- An off-centre weight that makes a litter chute tremble, so that wet litter slides down it.
- It sits on a motor shaft 4 mm in diameter with a flat 0.5 mm deep. The shaft turns at 4,500 rpm.
- Wanted out-of-balance: 35 to 50 g mm.
- Room: 18 mm along the shaft and a 20 mm radius round it.
- It must come off with a hex key from the side, and nothing may stick out to catch litter.
- Salt air.
- Two pieces a year.

Brass is dense, does not rust and cuts easily, so a slice of round bar does the job with no turning. The slice is 18 mm across and 10 mm thick, with its hole 2 mm off centre. That gives π/4 × 18² × 10 = 2,545 mm³, times 0.0085 g/mm³, times 2 mm: 43 g mm, in the middle of the range. At 4,500 rpm (471 rad/s) it pulls with 43 × 10⁻⁶ × 471² = 9.6 N. The rim sweeps an 11 mm radius, well inside the room.

The hole is reamed to 4 mm, because a loose fit would hammer itself wider at this speed.

An M3 set screw bears on the shaft's flat. I put it in the thin side, where only 5 mm of brass lie between hole and rim. A 5 mm screw then sits fully sunk when tight, and the heavy side stays whole.

CAD program (CadQuery, mm):

```python
"""Eccentric."""

import cadquery as cq

ECCENTRIC = (18, 10, 2)

d, height, offset = ECCENTRIC

# the weight, with its reamed bore on the origin
weight = (
    cq.Workplane("XY")
    .moveTo(offset, 0)
    .circle(d / 2)
    .moveTo(0, 0)
    .circle(4 / 2)
    .extrude(height)
)

# M3 grub screw, from the thin side into the bore
tapped = (
    cq.Workplane("YZ", origin=(offset - d / 2, 0, height / 2))
    .circle(3 / 2)
    .extrude(d / 2 - offset)
)

result = weight.cut(tapped)
```
